Upper body of a small toy quadcopter. Datum: floor amid the rotors, x forward, z up; mm.

- Meets the lower body at z 28.5 behind x -10, rising to z 43 ahead of x 18.
- Six 1.4 mm tapping screws come from below at (-21.8, ±22.5), seat z 27.5, and (31.5, ±22.3) and (54, ±19.9), seats z 43.2.
- Power button at x 8.7: 8.3 across, its 10.8 flange topping out at z 46.5. It needs 0.4 of free lift.
- Plug-in accessory seats at z 52.2: 14.6 spigot at x 30, 2.4 peg at x 50. Two snaps catch 4.6 below the seat; a 2 mm key on the left stands out 0.8.
- Camera trunnions, 4 across, lie at x 68, z 31, y ±12.9 to 15.2, in slots open upward.
- Lamp lenses, 11 across, at y ±24, z 43, facing forward. Their flanges, 13 across and 1 thick, have their backs at x 76.95.
- The lower body's front wall has its outer face at x 59.7 and ends at the seam.
- Glued in from above: a tail lens, 13.9 by 1.5, at x -44.8, and two dummy sensor eyes with 3 mm stems at (58.3, ±25.8), seats z 49.2.
- A foam pad, 6 x 6 x 4, covers the barometer at (17.5, -3.5) on the flight board, whose top is at z 39.8. The shell squeezes it by 0.5.
- Outdoor toy, 1.5 m drops; 200,000 a year.

The shell has to close the body and locate everything that enters from above, cheaply, 200,000 times a year. That calls for one ABS injection moulding. It parts along the seam with the lower body, so one core forms the room, the bosses and the lens notches.

Walls are 1.0 to 1.1 mm. Screw bosses are 3.2 across with 1.1 pilots, and end on the given seats.

The accessory's socket is a ring with a 14.7 bore, 4.6 deep, so the snaps catch under its lower edge. A slot on one side takes the key, which cannot enter if the accessory is turned round.

The button's guide ends at z 46.9, leaving the 0.4 of lift, and a small rib keeps the button from turning. Two fingers reach down to z 33.1, just above the trunnions, and close their slots without extra screws.

The model, in CadQuery:

```python
"""Top shell."""

import math
import cadquery as cq

WALL = 1.0
DRAFT = 1.0
PLAY = 0.2                                  # between mouldings that move
SNUG = 0.05                                 # between mouldings that locate each other
PILOT = 1.1
BOSS = 3.2
HEAD_SINK, CLAMPED = 1.5, 1.1               # depth of a counterbore, and the plastic under a head
BELT_REAR = 28.5
BELT_FRONT = 43
BELT_RISE = (-10, 18)                       # it climbs between these x
TOP_PLAN = [(67.7, 12, 5), (72, 17.5, 0), (72, 22, 0), (24, 23.3, 0), (-13.8, 21.8, 1.5), (-22, 31, 2.5), (-37, 31, 2.5), (-46.7, 15.3, 2)]
TOP_SIDE = [(78, 20, 0), (78, 41.5, 0), (52, 56, 0), (-26, 56, 0), (-42, 39.6, 1.5), (-42.3, 37.8, 0.3), (-43.5, 37.5, 0.8), (-50, 27, 0), (-50, 20, 0)]
ROOF = [(-52, 39.6, 14.7, 20, 33), (-34, 43.2, 15.3, 20.6, 34.3), (-16, 46.6, 15.9, 22, 36.2), (2, 49.4, 16.6, 23.8, 40.3),
        (20, 51.3, 17.4, 24.8, 43.6), (38, 52, 18, 25, 44.5), (56, 51.7, 17, 24.5, 44), (74, 50.6, 14, 22.5, 43)]
ROOF_CROWN, ROOF_EAVE = 0.6, (37, 27.5)     # camber of the top face; where the slope of the ears would end
HULL_NOSE = 59.7
POD_ROWS = [(16, 16.5, 4.4), (24, 18, 5.8), (32, 20.5, 7.4), (40, 23.1, 8.4), (48, 24.1, 8.6), (56, 24.2, 8.5), (64, 24.1, 8.3), (72, 24, 8.1)]  # x, y, radius
POD_TIP = 79
POD_Y = 24
POD_TIP_R = 7.9
POD_EDGE = 1.2
EYE_AT = (58.3, 25.8)
EYE_STEM = 3.0
EYE_FLOOR = 49.2
EYE_FLARE = 30
EYE_PLAN = [(52.6, 19.2, 0.8), (62.6, 22.2, 4), (62.4, 30.2, 3.6), (54.4, 30.2, 3.6)]  # floor of the scoop round each sensor eye
NOSE_SEAM_X, SEAM_W, SEAM_DEEP = 60, 0.6, 0.2
POD_SEAM = ((60.5, 17.5), (68.5, 31))       # slants over each pod, ahead of the eye
GILL_PANEL = [(-37.5, 16.1, 0.4), (-14, 16.9, 0.4), (-17, 20.2, 0.4), (-36.7, 19.3, 0.4)]
GILLS = [(-35.5, 3.6), (-30, 5.6), (-19, 2.2)]  # x, length
GILL_Y, GILL_W, GILL_SKEW = 16.8, 2.2, 1.5
TAIL_LENS_X = -44.8
TAIL_LENS_L = 14
TAIL_LENS_W = 1.6
SHELL_SCREWS = [(-21.8, 22.5, 4.3), (31.5, 22.3, HEAD_SINK), (54, 19.9, HEAD_SINK)]  # x, y, depth of the counterbore
SHELL_PILOT = 5.2
LENS_D = 11
BUTTON_X = 8.7
BUTTON_D = 8.4
BUTTON_FLANGE = 10.8
BUTTON_SEAT = 46.5
BUTTON_FLOAT = 0.4                          # under its guide, so that no stack of tolerances holds the switch down
FRONT_SEAM, REAR_SEAM = 34.5, 16
ROOT_H = 6
DECK_Z = ROOT_H + PLAY / 2
CAMERA_AT = (68, 0, 31)
TRUNNION_D = 4
CHEEK_Y = 12.9
CHEEK_T = 2.3
BOARD_AT = (11.5, 0, 39)
BOARD_SIZE = (55, 28, 0.8)
BOARD_TOP = BOARD_AT[2] + BOARD_SIZE[2]
BAROMETER_AT = (17.5, -3.5)
FOAM = (6, 6, 4)
FOAM_SQUEEZE = 0.5
FOAM_POST = 5.2
MODULE_SEAT = 52.2
NECK_X = 30
NECK_D = 18.6
SPIGOT_D = 14.6
PEG_X = 50
PEG_D = 2.4
SOCKET_DEEP = 4.6
MODULE_KEY_W = 2
MODULE_KEY_OUT = 0.8


def pairs(places):
    """Each place and its image on the right side."""
    return [(p[0], side * p[1], *p[2:]) for p in places for side in (1, -1)]


def whole(half):
    """The anticlockwise outline of which this is the left half."""
    return [*half, *((x, -y, r) for x, y, r in reversed(half))]


def oblong(x0, x1, y0, y1, radius=0):
    return [(x0, y0, radius), (x1, y0, radius), (x1, y1, radius), (x0, y1, radius)]


def outline(points, inset=0.0, plane="XY", height=0.0):
    """A closed wire through anticlockwise corners (u, v, radius), each side set in by inset."""
    corners = []
    for before, (u, v, radius), after in zip(points[-1:] + points[:-1], points, points[1:] + points[:1]):
        at = cq.Vector(u, v)
        come = (at - cq.Vector(*before[:2])).normalized()
        go = (cq.Vector(*after[:2]) - at).normalized()
        at = at + cq.Vector(-come.y - go.y, come.x + go.x) * (inset / (1 + come.dot(go)))
        turn = math.atan2(come.cross(go).z, come.dot(go))
        radius = radius and max(radius - math.copysign(1, turn) * inset, 0.15)
        reach = radius * math.tan(abs(turn) / 2)
        middle = at + (go - come).normalized() * (radius / math.cos(turn / 2) - radius)
        corners.append((at - come * reach, middle, at + go * reach))
    edges = []
    for (start, middle, end), following in zip(corners, corners[1:] + corners[:1]):
        if (end - start).Length > 1e-6:
            edges.append(cq.Edge.makeThreePointArc(start, middle, end))
        if (following[0] - end).Length > 1e-6:
            edges.append(cq.Edge.makeLine(end, following[0]))
    level = cq.Workplane(plane).workplane(offset=height).plane
    return cq.Wire.assembleEdges(edges).moved(cq.Location(level))


def drafted(points, root, tip, inset=0.0, draft=DRAFT):
    """An outline carried from height root to height tip, narrowing by the draft."""
    narrowed = inset + abs(tip - root) * math.tan(math.radians(draft))
    wires = [outline(points, inset, height=root), outline(points, narrowed, height=tip)]
    return cq.Workplane(obj=cq.Solid.makeLoft(wires, True))


def prism(points, start, end, inset=0.0, plane="XY"):
    return cq.Workplane(plane).add(outline(points, inset, plane, start)).toPending().extrude(end - start)


def pins(places, d, tip, root, draft=0.6, plane="XY"):
    """Bosses or cored holes, d across at height tip and widening towards height root."""
    length = abs(root - tip)
    wide = d / 2 + length * math.tan(math.radians(draft))
    base = cq.Workplane(plane).workplane(offset=tip)
    way = base.plane.zDir * math.copysign(1, root - tip)
    starts = base.pushPoints(places).vals()
    if draft:
        return base.newObject([cq.Solid.makeCone(d / 2, wide, length, at, way) for at in starts])
    return base.newObject([cq.Solid.makeCylinder(d / 2, length, at, way) for at in starts])


def with_image(body):
    return body.newObject(body.vals() + body.mirror("XZ").vals())


def lead_in(places, d, z, way, size=0.3):
    """The chamfer at the mouth of a hole that runs from height z upward (way 1) or downward (-1)."""
    return pins(places, d - 0.2, z + way * (size + 0.1), z - way * 0.01, 45)


def below_belt():
    rear, front = BELT_RISE
    return prism([(-90, -20, 0), (120, -20, 0), (120, BELT_FRONT, 0), (front, BELT_FRONT, 0), (rear, BELT_REAR, 0), (-90, BELT_REAR, 0)], -70, 70, plane="XZ")


def roof(inset):
    """The top face, its shoulders and the slope of the ears, wider than the body."""
    sections = []
    for x, top, edge, foot_y, foot_z in ROOF:
        left = [(ROOF_EAVE[0], 15, 0), (*ROOF_EAVE, 0), (foot_y, foot_z, 1), (edge, top - ROOF_CROWN, 1.6)]
        points = [*left, (0, top + ROOF_CROWN * 0.7, edge ** 2 / ROOF_CROWN / 2.2), *((-y, z, r) for y, z, r in reversed(left))]
        sections.append(outline(points, inset, "YZ", x))
    return cq.Workplane(obj=cq.Solid.makeLoft(sections))


def lamp_pod(inset):
    """The left nose pod, which grows out of the shoulder."""
    rows = [(x + inset * (x == POD_ROWS[0][0]), y, r - inset * (1.1 if x < 45 else 1)) for x, y, r in POD_ROWS] + [(POD_TIP - inset, POD_Y, POD_TIP_R - inset)]
    rings = [cq.Workplane(cq.Plane((x, y, BELT_FRONT), (0, -1, -0.3), (1, 0, 0))).circle(r).val() for x, y, r in rows]
    pod = cq.Workplane(obj=cq.Solid.makeLoft(rings))
    return pod if inset else pod.faces(">X").edges().fillet(POD_EDGE)


def upper_skin(inset=0.0):
    """The top shell's outer body, or with an inset the room in it; both run on below the belt."""
    return (
        drafted(whole(TOP_PLAN), BELT_REAR - 2 - inset, 58, 1.1 * inset)
        .intersect(roof(1.1 * inset))
        .intersect(prism(TOP_SIDE, -45, 45, inset, "XZ"))
        .union(with_image(lamp_pod(inset)))
        .cut(with_image(drafted(EYE_PLAN, EYE_FLOOR - inset, 54, -inset * 0.6, draft=-EYE_FLARE)))
    )


def shell_seats():
    """Each left shell screw's place, with the height of its head."""
    return [(x, y, (REAR_SEAM if x < 0 else FRONT_SEAM) + DECK_Z + sink) for x, y, sink in SHELL_SCREWS]


def lens_mouths(reach=2):
    return pins([(POD_Y, BELT_FRONT), (-POD_Y, BELT_FRONT)], LENS_D + 2 * SNUG, POD_TIP - 1.5, POD_TIP + reach, 0, "YZ")


def lens_stops():
    """The lugs behind the lenses' flanges, in the top of the pods."""
    x = POD_TIP - 2 * WALL - 2 * SNUG
    return with_image(prism(oblong(x - 1.2, x, POD_Y - 1.2, POD_Y + 1.2), BELT_FRONT + 4.8, BELT_FRONT + POD_TIP_R - 0.5))


def gill_slots():
    slots = cq.Workplane()
    for x, length in GILLS:
        near, far = GILL_Y + 0.03 * (x + 35), GILL_Y + 0.03 * (x + length + 35)
        slots.add(prism([(x, near, 0.3), (x + length + GILL_SKEW, far, 0.3),
                         (x + length, far + GILL_W, 0.3), (x - GILL_SKEW / 3, near + GILL_W, 0.3)], 30, 50))
    return with_image(slots)


def pod_seam():
    (x0, y0), (x1, y1) = POD_SEAM
    strip = [(x0 - SEAM_W / 2, y0, 0), (x0 + SEAM_W / 2, y0, 0), (x1 + SEAM_W / 2, y1, 0), (x1 - SEAM_W / 2, y1, 0)]
    return prism(strip, BELT_FRONT + 2, 55).cut(lamp_pod(SEAM_DEEP)).cut(prism(oblong(50, 70, 0, 19.4), 40, 60))


def module_key(gap=0.0):
    return oblong(NECK_X - MODULE_KEY_W / 2 - gap, NECK_X + MODULE_KEY_W / 2 + gap, SPIGOT_D / 2 - WALL, SPIGOT_D / 2 + MODULE_KEY_OUT + gap)


def tail_lens_plan():
    return oblong(TAIL_LENS_X - TAIL_LENS_W / 2, TAIL_LENS_X + TAIL_LENS_W / 2, -TAIL_LENS_L / 2, TAIL_LENS_L / 2)


shell = (
    upper_skin()
    # seats of the module, and the land between them
    .union(pins([(NECK_X, 0)], NECK_D, MODULE_SEAT, 49).add(pins([(PEG_X, 0)], PEG_D + 2.4, MODULE_SEAT, 49)))
    .union(prism(oblong(NECK_X, PEG_X, -1.6, 1.6), MODULE_SEAT - WALL, MODULE_SEAT))
    .cut(upper_skin(WALL))
    .cut(below_belt())
)

# shallow details of the outside
shell = (
    shell
    .cut(with_image(prism(GILL_PANEL, 30, 50).cut(roof(0.15))))
    .cut(prism(oblong(NOSE_SEAM_X - SEAM_W / 2, NOSE_SEAM_X + SEAM_W / 2, -14.5, 14.5), 45, 55).cut(roof(SEAM_DEEP)))
    .cut(with_image(pod_seam()))
)

# screw bosses, the button's guide, the module's socket, the post for the barometer's foam, the bulkhead and the fingers over the camera's trunnions
foam_top = BOARD_TOP + FOAM[2] - FOAM_SQUEEZE
foam_post = pins([BAROMETER_AT], FOAM_POST, foam_top, 55).cut(pins([BAROMETER_AT], FOAM_POST - 2 * WALL, 56, foam_top - 1))
finger = oblong(CAMERA_AT[0] - TRUNNION_D / 2, CAMERA_AT[0] + TRUNNION_D / 2 - 0.3, CHEEK_Y - 0.1, CHEEK_Y + CHEEK_T + 0.1)
inside = (
    pins([(BUTTON_X, 0)], BUTTON_FLANGE, BUTTON_SEAT + BUTTON_FLOAT, 55)
    .union(pins([(NECK_X, 0)], SPIGOT_D + 2.4, MODULE_SEAT - SOCKET_DEEP, 55))
    .union(foam_post)
    .union(drafted(module_key(PLAY + 1.1 * WALL), 55, MODULE_SEAT - SOCKET_DEEP, draft=0.6))
    .union(drafted(oblong(HULL_NOSE - 1.1, HULL_NOSE + 0.1, -15.3, 15.3), 55, BELT_FRONT, draft=0.6))
    .union(with_image(drafted(finger, 50, CAMERA_AT[2] + (TRUNNION_D + PLAY) / 2, draft=0.6)))
)
for x, y, head in shell_seats():
    inside = inside.union(pins(pairs([(x, y)]), BOSS, head + CLAMPED, 55))
room = (
    upper_skin(WALL / 2)
    .union(prism(oblong(-30, 75, -25, 25), 20, 28))
    .union(prism(oblong(62, 75, -15.5, 15.5), 27, BELT_FRONT + 0.5))
)
shell = (
    shell
    .union(inside.intersect(room))
    .union(pins(pairs([EYE_AT]), EYE_STEM + 2, EYE_FLOOR - 2, EYE_FLOOR - WALL / 2).add(lens_stops()))
    .union(prism(oblong(BUTTON_X - BUTTON_FLANGE / 2 + 0.1, BUTTON_X - BUTTON_D / 2 - PLAY - 0.02, -0.7, 0.7), BUTTON_SEAT - 1.3, BUTTON_SEAT + BUTTON_FLOAT + 0.2))  # keys the button
)

# holes
shell = (
    shell
    .cut(pins([(BUTTON_X, 0)], BUTTON_D + 1.5 * PLAY, 52, BUTTON_SEAT - 0.01, 0.5))
    .cut(pins([(NECK_X, 0)], SPIGOT_D + 2 * SNUG, MODULE_SEAT - SOCKET_DEEP, 55))
    .cut(pins([(PEG_X, 0)], PEG_D + 2 * SNUG, 45, 55, 0))
    .cut(pins(pairs([EYE_AT]), EYE_STEM + 2 * SNUG, 45, 55, 0))
    .cut(gill_slots())
    .cut(lens_mouths())
    .cut(prism(tail_lens_plan(), 30, 45))
    .cut(drafted(module_key(PLAY + SNUG), MODULE_SEAT + 1, MODULE_SEAT - SOCKET_DEEP - 1, draft=0.6))
)
for x, y, head in shell_seats():
    shell = shell.cut(pins(pairs([(x, y)]), PILOT, min(head + CLAMPED + SHELL_PILOT, EYE_FLOOR - 1.2), head, 0))
shell = shell.cut(lead_in([(NECK_X, 0)], SPIGOT_D + PLAY, MODULE_SEAT, -1))

result = shell
```
